What holds a control box to the deck of a training station? That is yours to design, 100 a year.

The box is a square tube, open below, 71 mm wide inside, and weighs under 0.3 kg. It is lowered over your part and then fixed with two M3 screws from outside. Datum: the box's middle, on the deck. One screw comes through the +x wall at y = 16, the other through the +y wall at x = -16, both at z = 13.5. M4 threads in the deck, for screws from above, are at (23, 16) and (-16, 23).

A cable grommet with a 19 mm lip sits at (0, -14) and must stay free. Leads loop round the inside 27 mm from the middle, between 13 and 32 mm high. Button presses go straight into the deck through the box; your part only has to keep the box in place, also when the station is turned over for service.

The two box screws are in neighbouring walls, so one corner piece can serve both: a flat base on the deck with an ear folded up behind each screw. It is laser cut from 2 mm 5052-H32 and needs two folds.

The ears' outer faces are 35.4 mm from the middle. That is 0.1 mm inside the box walls, so the box slides over them and the screws pull it up without bending anything. Each ear is 28 mm wide and 22 mm high, with a 4.2 mm hole at 13.5 mm for an M3 clinch nut, since 2 mm of aluminium is thin for a thread that is used at every service. Being hard against the walls, the ears stay outside the leads' loop.

The base has two 4.5 mm holes for the deck screws. It keeps to y = 2 and beyond, 6.5 mm clear of the grommet's lip. Turned over, it holds 3 N, so stiffness in handling sets the thickness.

The part in CadQuery (millimetres):

```python
"""Box bracket. Corner piece with an ear behind each of the shell's screws; the origin is under the box's middle."""

import cadquery as cq

CLEAR = {3: 3.4, 4: 4.5, 5: 5.5}
BOX = 75
BOX_T = 2
BOX_SCREW_Y, BOX_SCREW_H = 16, 13.5
BRACKET_W = 28
BRACKET_H = 22
BRACKET_PLAY = 0.1
BRACKET_SCREW = 23
CLINCH_HOLE = 4.2


def pair(span):
    return (-span / 2, span / 2)


BRACKET_HOLES = [(BRACKET_SCREW, BOX_SCREW_Y), (-BOX_SCREW_Y, BRACKET_SCREW)]


def folded_section(plane, start, face, height, thickness, radius):
    """The section of folded sheet that runs from start to face and then up to height."""
    bend = radius + thickness
    return (
        plane.moveTo(start, 0)
        .lineTo(face - bend, 0)
        .tangentArcPoint((face, bend), relative=False)
        .lineTo(face, height)
        .lineTo(face - thickness, height)
        .lineTo(face - thickness, bend)
        .tangentArcPoint((face - bend, thickness), relative=False)
        .lineTo(start, thickness)
        .close()
    )


BRACKET_FACE = BOX / 2 - BOX_T - BRACKET_PLAY
BRACKET_NEAR, BRACKET_FAR = (BOX_SCREW_Y + y for y in pair(BRACKET_W))

side = cq.Workplane("XZ", origin=(0, BOX_SCREW_Y, 0))
back = cq.Workplane("YZ", origin=(-BOX_SCREW_Y, 0, 0))
bracket = (
    folded_section(side, -BRACKET_FAR, BRACKET_FACE, BRACKET_H, BOX_T, BOX_T)
    .extrude(BRACKET_W / 2, both=True)
    .union(
        folded_section(back, BRACKET_NEAR, BRACKET_FACE, BRACKET_H, BOX_T, BOX_T)
        .extrude(BRACKET_W / 2, both=True)
    )
    .cut(cq.Workplane("XY").pushPoints(BRACKET_HOLES).circle(CLEAR[4] / 2).extrude(BOX_T))
    .cut(cq.Workplane("YZ").center(BOX_SCREW_Y, BOX_SCREW_H).circle(CLINCH_HOLE / 2).extrude(BOX / 2))
    .cut(cq.Workplane("XZ").center(-BOX_SCREW_Y, BOX_SCREW_H).circle(CLINCH_HOLE / 2).extrude(-BOX / 2))
)

result = bracket
```
